At the foot of a rover's steering shaft, one arm moves both tie rods and also ends the steering's travel.

Datum: the shaft's axis, at the arm's lower face. The arm is drawn pointing straight ahead.

- The shaft has a spline of 17 teeth, module 1, 25 degrees, 19 mm across its tips, from 0.5 to 12.5 mm above the datum. There must be no play. A washer and an M12 nut clamp the arm from below against a ring above it.
- Ball joints: 18 mm each side, 58 mm behind, centres 18 mm below. Their studs point up, with ground 10 mm shanks for 8 mm of metal.
- Torque: up to 80 N m, either way, where the shaft's drive slips. One rod may carry all of it: 1,420 N straight ahead, and 3,200 N at full lock, where the outer wheel's rod passes only 25 mm from the axis. A blow on a wheel at full lock can load its rod and a stop harder, since it doesn't pass through the drive.
- Two fixed stop faces reach from 53 to 67 mm from the axis, and from the datum to 6 mm above it. Each lies parallel to a radial line, 40 degrees left or right of straight ahead, and 8 mm outside it.
- Damp and spray. One per rover, 10 a year.

The rods' studs, the shaft and the stops all meet the arm in one plane, square to the shaft, so the arm is a flat plate. S355, 8 mm thick, suits the studs' shanks and gives the spline its length.

The spline is broached 0.02 mm tight and pressed on, which removes the play. At 80 N m its 17 teeth carry 9,400 N; over 7.5 mm of length and 1.8 mm of contact height, the flanks see 41 MPa.

A tongue points forward to meet the stops. It is 16 mm wide, since each stop face lies 8 mm off its radial line, and 63 mm long, so it overlaps the faces by 10 mm. Contact at 58 mm brings 1,380 N, and 26 mm further in, at the tongue's root, the stress is 105 MPa. A blow on a wheel at full lock can bring more: the tongue starts to bend at 270 N m, so it must be looked at after any such blow.

Behind the shaft the arm widens toward the two ball joints. Their holes are reamed to 10 mm, so the studs can't shift when the load reverses.

The rods pull 22 mm below the middle of the plate. At full lock 3,200 N brings 70 N m there; if all of it bent the 44 mm wide section just behind the spline, the stress would be 150 MPa. The pull in the plate's own plane adds 30 MPa, and S355 bears both. A blow on the outer wheel at full lock can bring more here too: this section could start to bend at 6,300 N in the rod, which is 160 N m about the shaft, well before the tongue does. So it must also be looked at after any such blow.

The blank is laser cut, then zinc plated against damp and spray. The spline is broached and the holes are reamed after plating, since the coat would upset their fits, and they are greased when the arm is fitted.

CAD program (CadQuery, mm):

```python
"""Drop arm."""

import math
import cadquery as cq

SIDES = (-1, 1)


def polar(radius, angle):
    return radius * math.cos(math.radians(angle)), radius * math.sin(math.radians(angle))


def both_sides(points):
    """An outline from its right half."""
    return [*points, *((-x, y) for x, y in points[::-1])]


SMALL_SPLINE = 17
SPLINE_ANGLE = 25
BACKLASH, SPLINE_PRESS = 0.1, -0.02  # a spline's play between the flanks: pressed on


def half_tooth(module, teeth, radius, pressure=20, backlash=BACKLASH):
    """Half the angle that an involute tooth fills at that radius."""
    def involute(angle):
        return math.tan(angle) - angle

    base = module * teeth / 2 * math.cos(math.radians(pressure))
    at_pitch = (math.pi / 2 - backlash / module) / teeth + involute(math.radians(pressure))
    return math.degrees(at_pitch - involute(math.acos(min(base / radius, 1))))


def spline_bore(teeth, play):
    """Outline of the broached hole for a spline of module 1."""
    radii = [teeth / 2 + k for k in (-0.8, -0.45, 0, 0.55, 1.15)]
    return [
        polar(r, 360 * k / teeth + s * half_tooth(1, teeth, r, SPLINE_ANGLE, BACKLASH - play))
        for k in range(teeth)
        for s in SIDES
        for r in radii[::-s]
    ]


BALL_STUD_D = 10
DROP_ARM_T, DROP_BALLS = 8, [(s * 18, -58) for s in SIDES]
TONGUE_W = 16
TONGUE_L = 63


def drop_arm_blank():
    x, y = DROP_BALLS[1]
    half = [(x + 18, y - 14), (17, 12), (TONGUE_W / 2, 32), (TONGUE_W / 2, TONGUE_L)]
    blank = cq.Workplane("XY").polyline(both_sides(half)).close().extrude(DROP_ARM_T)
    for (_, corner_y), radius in zip(half, (13, 17, 10, 2)):
        blank = (
            blank.edges("|Z")
            .filter(lambda e: abs(e.Center().y - corner_y) < 0.01)
            .fillet(radius)
        )
    studs = cq.Workplane("XY").pushPoints(DROP_BALLS).circle(BALL_STUD_D / 2).extrude(DROP_ARM_T)
    return blank.cut(studs)


def make_drop_arm():
    broach = (
        cq.Workplane("XY")
        .polyline(spline_bore(SMALL_SPLINE, SPLINE_PRESS))
        .close()
        .extrude(DROP_ARM_T)
    )
    return drop_arm_blank().cut(broach)


result = make_drop_arm()
```
